Body of a steering servo; 3,000 yearly. Grit, splashes; motor sheds 2.5 W.

Datum: centre of the whole servo's underside, 7.2 below this body; y along, z up; x=0 unless given.

- Covers 21×41: seams z 7.2, 25.4; M2 (±8.2, ±18.2). Upper spigot: 17.96-wide oval, centres y ±10.3, O-ring 0.6. Lower seam: flat gasket 0.5, rebated in the cover.
- Chassis: M3, grommets, (±5, ±24.5), z 20.3.
- Output, y −10.3: bearing bore 5, z 18.7–22.7, 270 N; gear ≤Ø17.6 above z 18.7.
- Pins Ø2.01: y 0.7, shoulder z 17.1, foot 2.5; y 10.7, z 21.8, foot 2.
- Gears: Ø16, y 0.7, z 17.6 up; Ø16.5, y 10.7, z 18.7 up, hollow Ø7.2 to z 22.2.
- Motor Ø15.97, y 10.3, face z 16.6, M1.6 x ±6; pinion Ø4.4 to z 18.5.
- Sensor 9.5 square, y −10.3, z 13.4–16.6; pegs Ø2 (±3.1, −13.4); shaft Ø2.8; strap M1.6 (±6.5, −10.3), z 12.6.
- Board 17.5 wide, y −10.5 to 4.5, notched round the motor, top z 8.3, M1.6 (±6.6, 2).
- Socket Ø8.4, z 7.2; ears 13×1.6×2, y −14.2; 1 mm O-ring, y −17.2.

One piece has to hold every axis in line and lead the motor's heat away, so I mill it from 6061-T6 and anodise it.

A deck divides it. Gears run above in an 18 mm oval room; motor, sensor and board enter from below. The motor's bore is 16 mm, a 0.03 mm fit, so that heat crosses easily.

The lower bearing slides on a boss of 4.99 mm, bored 3 mm for the sensor's shaft. With 270 N acting 2 mm above its shoulder, it sees 540 N·mm / 10.6 mm³ = 51 MPa, far below yield.

The rear pin would stand on the motor pinion, so a 6.8 mm hood covers the pinion, carries the pin and fits inside the hollow gear.

The tabs are 2.2 mm thick. Their 4.5 mm holes open to the ends by 2.6 mm slots, for grommets. The thinnest outer wall, 0.75 mm, is at the ends beside the O-ring's rebate; the chamfers leave 0.33 mm of it at the seam. Bay corners are R2.1 for a 4 mm cutter.

CAD program (build123d, mm):

```python
"""Middle case. Gear room above the deck; motor bore, sensor pocket and board bay below it."""

import math
from build123d import *

WIDTH, LENGTH, CORNER_R = 21, 41, 2
LOWER_SEAM = 7.2
UPPER_SEAM = 25.4
SEAM_BREAK = 0.12
LEAD_IN = 0.3
SCREW_X, SCREW_Y = 8.2, 18.2
TAB_Z, TAB_T, TAB_ROOT_R = 20.3, 2.2, 0.2
TAB_SPAN = 54.4
MOUNT_X, MOUNT_Y, MOUNT_D, MOUNT_SLOT = 10, 49, 4.5, 2.6  # standard-size servo mounting pattern, for M3 screws
ARCH_W, ARCH_DEPTH = 10.2, 1.7
CASE_THREAD = 2
CASE_PITCH = 0.4
CASE_TAP_DEPTH, CASE_DRILL_DEPTH = 5.2, 6
SMALL_THREAD = 1.6
SMALL_PITCH = 0.35
SMALL_CLEAR = 1.8
SINK_D = 3.6
SMALL_TAP_DEPTH, SMALL_DRILL_DEPTH = 3.6, 4.2
MOTOR_PINION, FIRST_WHEEL = (0.3, 12, 0.35), (0.3, 52, -0.35)
SECOND_PINION, THIRD_WHEEL = (0.4, 14, 0.3), (0.4, 36, -0.3)
THIRD_PINION, OUTPUT_WHEEL = (0.5, 10, 0.4), (0.5, 34, -0.4)


def centres(pinion, wheel):
    return pinion[0] * (pinion[1] + wheel[1]) / 2


OUTPUT_Y = -10.3
CENTRE_Y = OUTPUT_Y + centres(THIRD_PINION, OUTPUT_WHEEL)
REAR_Y = CENTRE_Y + centres(SECOND_PINION, THIRD_WHEEL)
MOTOR_Y = CENTRE_Y + centres(MOTOR_PINION, FIRST_WHEEL)
WELL_Z = 17.4
GEAR_GAP = 0.3
END_PLAY = 0.1
FIRST_FACE = 0.8
SECOND_FACE = 1
FIRST_Z = WELL_Z + 0.2
SECOND_Z = FIRST_Z + FIRST_FACE + GEAR_GAP
OUTPUT_Z = SECOND_Z + SECOND_FACE + GEAR_GAP
FIRST_STUB = 0.9
FIRST_PINION_Z = FIRST_Z + FIRST_FACE - FIRST_STUB
HOOD_D, HOOD_Z = 6.8, 21.8  # carries the rear pin over the motor pinion
PIN_BORE = 2
PIN_PILOT = 1.9
PIN_SUMP = 0.5
COLLAR_T = 0.4
COLLAR_SEAT_D = 3.4
CENTRE_FOOT = 2.5
REAR_FOOT = 2
CENTRE_SEAT_Z = FIRST_PINION_Z - COLLAR_T
LOWER_BEARING = (5, 13, 4)
RING_SLIP = 0.01
BOSS_SHOULDER_D = 6.6
LOWER_BEARING_Z = SECOND_Z
SKIRT_L = OUTPUT_Z - LOWER_BEARING_Z
RECESS_DEPTH = LOWER_BEARING[2] - SKIRT_L  # how far the lower bearing goes up into the output wheel from the underside of its teeth
BOSS_Z = OUTPUT_Z + RECESS_DEPTH - END_PLAY
ROOM_W, DECK_Z, WELL_D = 18, 18.3, 16.4
REBATE_W = 18.9
REBATE_DEPTH = 0.75
MOTOR_BORE, MOTOR_FACE_Z, PINION_ROOM_D, PINION_ROOM_Z = 16, 16.6, 4.8, 18.7
BAY_FRONT, BAY_BACK, BAY_R = -12.6, 5.5, 2.1
SHELF_X, SHELF_Y = 4.8, 0.2  # the shelves to which the board is screwed begin here
VAULT_FRONT, VAULT_BACK, VAULT_Z = -8.3, -1.3, 16  # room over the bay for the sensor's lead
TRAY_W = 17.8
MOTOR_PCD = 12
POT_W = 9.5
POT_H = 3.2
POT_PLAY = 0.2
POT_WAY = 3
PEG_D = 2
PEG_X = 3.1
PEG_Y = -3.1
POT_Z = MOTOR_FACE_Z - POT_H
PAD_T = 1
PAD_SQUEEZE = 0.2
BAY_Z = POT_Z - PAD_T + PAD_SQUEEZE
STRAP_X = 6.5
SOCKET_PROUD = 0.3
SADDLE_D = 8.6
RECESS_Y = -LENGTH / 2 + ARCH_DEPTH
SOCKET_Y = RECESS_Y - SOCKET_PROUD
EAR_START, EAR_T, EAR_SPAN, EAR_H, EAR_PLAY = 4.1, 1.6, 13, 2, 0.2  # ears that key the socket into the seam
EAR_Y = SOCKET_Y + EAR_START + EAR_T / 2
GLAND_D = 9.9
GLAND_W = 1.4
GLAND_Y = RECESS_Y + 1.6
BOARD_T = 1.6
BOARD_Z = 6.7
BOARD_TOP = BOARD_Z + BOARD_T
BOARD_SCREW_X, BOARD_SCREW_Y = 6.6, 2
CASE_SCREWS = [(sx * SCREW_X, sy * SCREW_Y) for sy in (-1, 1) for sx in (-1, 1)]
MOUNT_HOLES = [(sx * MOUNT_X / 2, sy * MOUNT_Y / 2) for sy in (-1, 1) for sx in (-1, 1)]
MOTOR_SCREWS = [(s * MOTOR_PCD / 2, MOTOR_Y) for s in (-1, 1)]
STRAP_SCREWS = [(s * STRAP_X, OUTPUT_Y) for s in (-1, 1)]
BOARD_SCREWS = [(s * BOARD_SCREW_X, BOARD_SCREW_Y) for s in (-1, 1)]
PEGS = [(s * PEG_X, OUTPUT_Y + PEG_Y) for s in (-1, 1)]
GEAR_PINS = [(CENTRE_Y, CENTRE_FOOT, CENTRE_SEAT_Z), (REAR_Y, REAR_FOOT, HOOD_Z)]  # place, length in the deck, seat of its collar
UP = (Align.CENTER, Align.CENTER, Align.MIN)


def level(z):
    return Plane.XY.offset(z)


def across(y):
    """A plane square to the case's length; a positive extrusion runs toward the socket end."""
    return Plane.XZ.offset(-y)


def face_at(shape, z):
    """The largest level face at z."""
    return shape.faces().filter_by(Plane.XY).filter_by(lambda f: abs(f.center().Z - z) < 1e-4).sort_by(SortBy.AREA)[-1]


def rim_at(shape, z):
    return face_at(shape, z).outer_wire().edges()


def turned(profile):
    """A solid of revolution about z from (radius, z) corners."""
    with BuildPart(mode=Mode.PRIVATE) as solid:
        with BuildSketch(Plane.XZ):
            Polygon(*profile, align=None)
        revolve(axis=Axis.Z)
    return solid.part


def tapped_hole(d, pitch, tap_depth, drill_depth, sink=0.0):
    """A blind tapped hole that runs down from z = 0, with its drill's point."""
    core = (d - pitch) / 2
    mouth = [(sink / 2, 0), (d / 2, (d - sink) / 2)] if sink else [(d / 2, 0)]
    return turned([(0, 0), *mouth, (d / 2, -tap_depth), (core, -tap_depth), (core, -drill_depth), (0, -drill_depth - core / math.tan(math.radians(59)))])


def lead_in(d, size=LEAD_IN, angle=90):
    """The countersunk mouth of a hole of diameter d that runs down from z = 0."""
    depth = size / math.tan(math.radians(angle / 2))
    return turned([(0, 0), (d / 2 + size, 0), (d / 2, -depth), (0, -depth)])


def case_outline(length=LENGTH):
    with BuildSketch(mode=Mode.PRIVATE) as outline:
        RectangleRounded(WIDTH, length, CORNER_R)
    return outline.sketch


def oval(width):
    """The gear room's shape: round about the output, and alike at the far end."""
    with BuildSketch(mode=Mode.PRIVATE) as outline:
        SlotCenterToCenter(-2 * OUTPUT_Y, width, rotation=90)
    return outline.sketch


def panel(width, front, back, radius):
    with BuildSketch(mode=Mode.PRIVATE) as outline:
        with Locations((0, (front + back) / 2)):
            RectangleRounded(width, back - front, radius)
    return outline.sketch


def ear_slot():
    with BuildSketch(mode=Mode.PRIVATE) as outline:
        with Locations((0, EAR_Y)):
            SlotCenterToCenter(EAR_SPAN, EAR_T + EAR_PLAY)
    return outline.sketch


def sensor_pocket():
    side = POT_W + POT_PLAY
    return panel(side, OUTPUT_Y - side / 2, OUTPUT_Y + side / 2, BAY_R)


def bay_outline():
    """The room over the board, with the way in for the sensor at its front; the two shelves stay at its back."""
    with BuildSketch(mode=Mode.PRIVATE) as outline:
        add(panel(TRAY_W, BAY_FRONT, SHELF_Y, BAY_R))
        add(panel(2 * SHELF_X, VAULT_FRONT, MOTOR_Y, BAY_R))
        add(sensor_pocket())
    return outline.sketch


def tab_outline():
    with BuildSketch(mode=Mode.PRIVATE) as outline:
        add(case_outline(TAB_SPAN))
        with Locations(*MOUNT_HOLES):
            Circle(MOUNT_D / 2, mode=Mode.SUBTRACT)
        with GridLocations(MOUNT_X, TAB_SPAN, 2, 2):
            Rectangle(MOUNT_SLOT, TAB_SPAN - MOUNT_Y, mode=Mode.SUBTRACT)
    return outline.sketch


def socket_way():
    """What both halves of the case leave free for the socket: the arch, the saddle and the O-ring's groove."""
    with BuildPart(mode=Mode.PRIVATE) as way:
        with BuildSketch(across(RECESS_Y)):
            with Locations((0, LOWER_SEAM)):
                Circle(ARCH_W / 2)
                Rectangle(ARCH_W, LOWER_SEAM, align=(Align.CENTER, Align.MAX))
        extrude(amount=ARCH_DEPTH)
        with BuildSketch(across(BAY_FRONT)):
            with Locations((0, LOWER_SEAM)):
                Circle(SADDLE_D / 2)
        extrude(amount=BAY_FRONT - RECESS_Y)
        with BuildSketch(across(GLAND_Y)):
            with Locations((0, LOWER_SEAM)):
                Circle(GLAND_D / 2)
        extrude(amount=GLAND_W / 2, both=True)
    return way.part


def tab_roots():
    """The blend of each end wall into the top of its tab."""
    with BuildPart(mode=Mode.PRIVATE) as blend:
        with BuildSketch(across(0)):
            with Locations((WIDTH / 2, TAB_Z + TAB_T)):
                Rectangle(2 * TAB_ROOT_R, TAB_ROOT_R, align=(Align.CENTER, Align.MIN))
            with Locations((WIDTH / 2 + TAB_ROOT_R, TAB_Z + TAB_T + TAB_ROOT_R)):
                Circle(TAB_ROOT_R, mode=Mode.SUBTRACT)
        sweep(path=(level(TAB_Z + TAB_T) * case_outline()).wire())
        Box(WIDTH - 2 * SEAM_BREAK, TAB_SPAN, UPPER_SEAM, align=UP, mode=Mode.INTERSECT)
    return blend.part


with BuildPart() as case:
    extrude(level(TAB_Z) * tab_outline(), TAB_T, dir=(0, 0, 1))
    chamfer(rim_at(case, TAB_Z + TAB_T), SEAM_BREAK)
    extrude(level(LOWER_SEAM) * case_outline(), UPPER_SEAM - LOWER_SEAM)
    chamfer(rim_at(case, UPPER_SEAM) + rim_at(case, LOWER_SEAM), SEAM_BREAK)
    add(tab_roots())

    # gear room, with the rebate for the case O-ring
    extrude(level(DECK_Z) * oval(ROOM_W), UPPER_SEAM - DECK_Z, mode=Mode.SUBTRACT)
    extrude(level(UPPER_SEAM - REBATE_DEPTH) * oval(REBATE_W), REBATE_DEPTH, mode=Mode.SUBTRACT)
    chamfer(face_at(case, UPPER_SEAM).inner_wires()[0].edges(), LEAD_IN)
    seat = (LOWER_BEARING[0] - RING_SLIP) / 2
    with Locations((0, OUTPUT_Y)):
        add(turned([(0, DECK_Z), (BOSS_SHOULDER_D / 2, DECK_Z), (BOSS_SHOULDER_D / 2, LOWER_BEARING_Z), (seat, LOWER_BEARING_Z), (seat, BOSS_Z - LEAD_IN), (seat - LEAD_IN, BOSS_Z), (0, BOSS_Z)]))
    with Locations((0, REAR_Y, DECK_Z)):
        Cylinder(HOOD_D / 2, HOOD_Z - DECK_Z, align=UP)
    with Locations((0, CENTRE_Y, WELL_Z)):
        Cylinder(WELL_D / 2, UPPER_SEAM - WELL_Z, align=UP, mode=Mode.SUBTRACT)
    with Locations((0, CENTRE_Y, CENTRE_SEAT_Z)):
        Cylinder(COLLAR_SEAT_D / 2, COLLAR_T, align=UP, mode=Mode.SUBTRACT)
    for y, foot, mouth in GEAR_PINS:
        with Locations((0, y, mouth)):
            add(turned([(0, 0), (PIN_BORE / 2 + LEAD_IN, 0), (PIN_BORE / 2, -LEAD_IN), (PIN_BORE / 2, -foot), (PIN_PILOT / 2, -foot), (PIN_PILOT / 2, -foot - PIN_SUMP), (0, -foot - PIN_SUMP)]), mode=Mode.SUBTRACT)

    # motor bore and its two screws
    with Locations((0, MOTOR_Y, LOWER_SEAM)):
        Cylinder(MOTOR_BORE / 2, MOTOR_FACE_Z - LOWER_SEAM, align=UP, mode=Mode.SUBTRACT)
        Cylinder(PINION_ROOM_D / 2, PINION_ROOM_Z - LOWER_SEAM, align=UP, mode=Mode.SUBTRACT)
        add(lead_in(MOTOR_BORE), rotation=(180, 0, 0), mode=Mode.SUBTRACT)
    with Locations(*[(x, y, DECK_Z) for x, y in MOTOR_SCREWS]):
        CounterSinkHole(SMALL_CLEAR / 2, SINK_D / 2, DECK_Z - MOTOR_FACE_Z, 90)

    # board bay with its shelves, sensor pocket with the holes for its pegs, socket seat
    extrude(level(LOWER_SEAM) * panel(TRAY_W, BAY_FRONT, BAY_BACK, BAY_R), BOARD_TOP - LOWER_SEAM, mode=Mode.SUBTRACT)
    extrude(level(LOWER_SEAM) * bay_outline(), BAY_Z - LOWER_SEAM, dir=(0, 0, 1), mode=Mode.SUBTRACT)
    extrude(level(BAY_Z) * panel(TRAY_W, VAULT_FRONT, VAULT_BACK, BAY_R), VAULT_Z - BAY_Z, mode=Mode.SUBTRACT)
    extrude(level(BAY_Z) * sensor_pocket(), MOTOR_FACE_Z - BAY_Z, mode=Mode.SUBTRACT)
    with Locations(*[(x, y, MOTOR_FACE_Z) for x, y in PEGS]):
        Cylinder(PEG_D / 2, DECK_Z - MOTOR_FACE_Z, align=UP, mode=Mode.SUBTRACT)
        add(lead_in(PEG_D, angle=118), rotation=(180, 0, 0), mode=Mode.SUBTRACT)
    with Locations((0, OUTPUT_Y, BAY_Z)):
        Cylinder(POT_WAY / 2, BOSS_Z - BAY_Z, align=UP, mode=Mode.SUBTRACT)
    add(socket_way(), mode=Mode.SUBTRACT)
    extrude(level(LOWER_SEAM) * ear_slot(), (EAR_H + EAR_PLAY) / 2, mode=Mode.SUBTRACT)

    # tapped holes
    hole = tapped_hole(CASE_THREAD, CASE_PITCH, CASE_TAP_DEPTH, CASE_DRILL_DEPTH)
    with Locations(*[(x, y, UPPER_SEAM) for x, y in CASE_SCREWS]):
        add(hole, mode=Mode.SUBTRACT)
    with Locations(*[(x, y, LOWER_SEAM) for x, y in CASE_SCREWS]):
        add(hole, rotation=(180, 0, 0), mode=Mode.SUBTRACT)
    hole = tapped_hole(SMALL_THREAD, SMALL_PITCH, SMALL_TAP_DEPTH, SMALL_DRILL_DEPTH)
    with Locations(*[(x, y, BAY_Z) for x, y in STRAP_SCREWS], *[(x, y, BOARD_TOP) for x, y in BOARD_SCREWS]):
        add(hole, rotation=(180, 0, 0), mode=Mode.SUBTRACT)

result = case.part
```
